- Front end of a robot's closed hull. Datum: centreline (x), axle height (z), the wall's outer face.
- Fits between side walls 285.2 apart; M4 screws enter each end at z −24 and 28.
- Floor at z −41, with M3 screws at x ±30 and ±90. Lids on foam at z 45, with M3 screws at x −72, 0 and 72; their thread is 4.5 long. All screws lie 5 behind the outer face.
- Power socket at (70, −12): M16 thread 8 long, nut 3 thick and 19 across flats.
- Coaxial socket at (−112, 27): M6 thread 4 long, nut 2 thick.
- Electronics begin 38 behind the outer face.
- Up to 200 N, half the robot's weight, passes between the side walls.
- Rain and mud; five a year.

The coaxial socket sets the panel thickness: 4 mm of thread less a 2 mm nut leaves 2 mm. The edges need more, because they take screws from four sides. So the wall is a 10 mm plate of 6061, pocketed from inside to a 2 mm skin.

Rails 8 mm high stay along top and bottom. Their M3 holes are 6 mm deep and blind, so water cannot follow a lid screw into the hull. The ends stay solid for 13 mm, which covers the 11 mm deep M4 holes.

An 8 mm rib is left in the middle, where the centre lid screw enters. It also halves the length of the thin skin, but adds little stiffness: the skin's short span, 70 mm from rail to rail, stays the same.

Both sockets fall inside the pockets, with room for their nuts. The outer face stays flat for their seals. At this volume milling from plate needs no tooling, only a jig for the edge holes.

The model, in CadQuery:

```python
"""Front wall. Its outer face lies at y = 92, and the inside of the hull is toward +y."""

import cadquery as cq

PLATE = 3.42
LID_THREAD = 4.5
RAIL_HOLE_DEPTH = LID_THREAD + 1.5  # for the lid screws in the walls: the drill's point stays inside the rail
TRACK_X = 200
TRACK_GAP = 92
TRACK_IN = TRACK_X - TRACK_GAP / 2
HULL_X = TRACK_IN - PLATE
HULL_FRONT = 92
WALL_LOW = -41
WALL_TOP = 45
SIDE_WALL = 8
END_WALL = 10
WALL_SKIN = 2
RAIL = 8
HULL_IN = HULL_X - SIDE_WALL
END_BOLT_ZS = (-24, 28)
DECK_ROW = (-72, 0, 72)
FLOOR_ROW = (-90, -30, 30, 90)
ARM_SOCKET = (70, -12)
ARM_COAX = (-112, 27)
COAX_D = 6
POWER_D = 16

y = HULL_FRONT + END_WALL / 2
mid_z = (WALL_LOW + WALL_TOP) / 2
pocket_end = HULL_IN - 13
pocket_x = (pocket_end + RAIL / 2) / 2

# A wall across the hull, pocketed from the inside on either side of its solid middle.
wall = cq.Workplane("XY", origin=(0, y, mid_z)).box(2 * HULL_IN, END_WALL, WALL_TOP - WALL_LOW)
pockets = (
    cq.Workplane("XZ", origin=(0, HULL_FRONT + WALL_SKIN, 0))
    .pushPoints([(-pocket_x, mid_z), (pocket_x, mid_z)])
    .rect(pocket_end - RAIL / 2, WALL_TOP - WALL_LOW - 2 * RAIL)
    .extrude(-(END_WALL - WALL_SKIN))
    .edges("|Y")
    .fillet(6)
)
wall = wall.cut(pockets)

for side in (1, -1):
    end_bolts = (
        cq.Workplane("YZ", origin=(side * HULL_IN, 0, 0))
        .pushPoints([(y, z) for z in END_BOLT_ZS])
        .circle(4 / 2)
        .extrude(-side * 11)
    )
    wall = wall.cut(end_bolts)

deck_holes = (
    cq.Workplane("XY", origin=(0, 0, WALL_TOP))
    .pushPoints([(x, y) for x in DECK_ROW])
    .circle(3 / 2)
    .extrude(-RAIL_HOLE_DEPTH)
)
floor_holes = (
    cq.Workplane("XY", origin=(0, 0, WALL_LOW))
    .pushPoints([(x, y) for x in FLOOR_ROW])
    .circle(3 / 2)
    .extrude(6)
)
wall = wall.cut(deck_holes).cut(floor_holes)

for point, d in ((ARM_SOCKET, POWER_D + 0.3), (ARM_COAX, COAX_D + 0.3)):
    wall = wall.cut(
        cq.Workplane("XZ", origin=(0, HULL_FRONT, 0)).center(*point).circle(d / 2).extrude(-END_WALL)
    )

result = wall
```
